Motors travel to the customer with a finished shaft and its key in place, and this part protects both from knocks and keeps the key from getting lost. From its tip, the shaft is 14 mm in diameter for 26 mm, then steps up to 15 mm at a shoulder that the part must not touch; the key is 5 mm wide, runs from 3 to 23 mm behind the tip and stands 2 mm above the shaft. It is pushed on by hand, must stay on in the carton and come off by hand without marking the ground surface. 6,000 a year.

LDPE is soft enough to spare a ground shaft and gives under a hand's push. The cap is injection moulded with a 0.8 mm wall, 20.6 mm across and 25.5 mm long, so its mouth ends 1.3 mm short of the shoulder.

A plain sleeve could not grip, as it has to pass over the key, whose top lies 9 mm from the axis. Six ribs inside reach in to the shaft instead. They stand 60 degrees apart, and the key lies between two of them.

At the closed end the ribs stand 0.12 mm inside the shaft's radius. The draft that frees the cap from its core opens them toward the mouth, so they bite on only the first 9 mm or so of the shaft. The cap slides on easily and tightens at the end. The ribs' mouths are flared to find the shaft.

The part in CadQuery (millimetres):

```python
"""Shaft cap. z = 0 is the outside of its closed end and the mouth is at the top; the shaft's tip rests at z = 0.8, with the key toward +x."""

import math
import cadquery as cq

SHAFT_D = 14
CAP_D, CAP_L, CAP_WALL, CAP_RIBS, CAP_RIB_T, CAP_DRAFT, CAP_GRIP = 20.6, 25.5, 0.8, 6, 1.2, 0.6, 0.12  # shipping cap


def slope(degrees):
    return math.tan(math.radians(degrees))


r, lean, grip, wall = CAP_D / 2, CAP_L * slope(CAP_DRAFT), SHAFT_D / 2 - CAP_GRIP, CAP_WALL / 2
rib = (
    cq.Workplane("XZ")
    .polyline([(grip, wall), (r - lean - wall, wall), (r - wall, CAP_L - 1), (grip + 1, CAP_L - 1), (grip + lean, CAP_L - 4)])
    .close()
    .extrude(CAP_WALL, both=True)
    .intersect(
        cq.Workplane("YZ")
        .polyline([(-CAP_RIB_T / 2, 0), (CAP_RIB_T / 2, 0), (CAP_RIB_T / 2 - lean, CAP_L), (lean - CAP_RIB_T / 2, CAP_L)])
        .close()
        .extrude(CAP_D)
    )
)
cap = (
    cq.Workplane("XZ")
    .polyline([(0, 0), (r - lean, 0), (r, CAP_L), (r - CAP_WALL, CAP_L), (r - lean - CAP_WALL, CAP_WALL), (0, CAP_WALL)])
    .close()
    .revolve(360, (0, 0), (0, 1))
    .edges("%CIRCLE and >>Z[1]")
    .fillet(0.3)
    .faces("<Z")
    .edges("%CIRCLE")
    .fillet(1)
)
for i in range(CAP_RIBS):  # crush ribs: they take a set on the shaft and grip it; the key lies between two of them
    cap = cap.union(rib.rotate((0, 0, 0), (0, 0, 1), (i + 0.5) * 360 / CAP_RIBS))

result = cap
```
